A plastic cover over a robot's wrist motor stands on four posts, which leave a 1 mm gap between its rim and the painted plate below. This piece closes the gap against dust and rattle. The rim's outline is a rectangle of 91.5 x 66 mm with 7 mm corners, and the cover's wall there is 2.5 mm thick. The posts are hexagonal, 5.5 mm across flats; the nearest have their centres 9 mm in from one short side. The cover comes off for service, and the seal should then stay on the plate. It carries no load. Dry room, 0 to 40 °C; 200 a year.

Since the posts fix the gap at 1 mm, the seal has to be soft enough to follow it without lifting the cover. I use foam sheet 1.5 mm thick, squeezed by a third. That takes up small errors in the moulded rim.

The outside follows the cover's outline, so nothing shows. The band is 4.5 mm wide: 2.5 under the wall and 2 inside it, which allows for a cover that sits slightly off and gives the adhesive enough width to hold. On the short side nearest the posts it still clears their corners by about 1 mm.

It is cut in one piece as a closed frame, so there is no joint to leak or to line up. The sheet is self-adhesive on the plate's side, and the seal stays there when the cover is lifted. A moulded rubber seal would need a tool of its own and press harder on a thin plastic rim.

The part in FreeCAD (millimetres):

```python
"""Wrist gasket."""

import FreeCAD as App
import Part
from FreeCAD import Vector

GASKET, GASKET_FREE, GASKET_WIDE = 1, 1.5, 4.5  # foam under the cover's rim: its thickness fitted and free, and the band's width
WRIST_LONG = 76
WRIST_HALF = 33
WRIST_CORNER = 7
WRIST_TOP = 36
HUMP_PLATE = WRIST_TOP + 2
HUMP_ROWS = [(HUMP_PLATE + GASKET, 53.5, 0), (50, 52.3, 0.35), (62, 49.3, 0.75), (73, 43, 1.4), (82, 33, 3), (88, 24, 6), (91, 16, 10)]  # z, rear face, inset


def hump_section(z, rear, inset, wall=0):
    x0, x1, y = inset + wall - WRIST_LONG / 2, rear - wall, WRIST_HALF - inset - wall
    r = WRIST_CORNER + inset / 2 - wall
    corners = ((x0 + r, r - y, 180), (x1 - r, r - y, 270), (x1 - r, y - r, 0), (x0 + r, y - r, 90))  # arc centre, start angle
    arcs = [Part.makeCircle(r, Vector(u, v, z), Vector(0, 0, 1), a, a + 90) for u, v, a in corners]
    edges = []
    for arc, following in zip(arcs, arcs[1:] + arcs[:1]):
        edges += [arc, Part.makeLine(arc.Vertexes[-1].Point, following.Vertexes[0].Point)]
    return Part.Face(Part.Wire(edges))


rim = hump_section(0, *HUMP_ROWS[0][1:])
opening = hump_section(0, *HUMP_ROWS[0][1:], wall=GASKET_WIDE)

up = Vector(0, 0, GASKET_FREE)
gasket = rim.extrude(up).cut(opening.extrude(up))

result = gasket
Part.show(result)
```
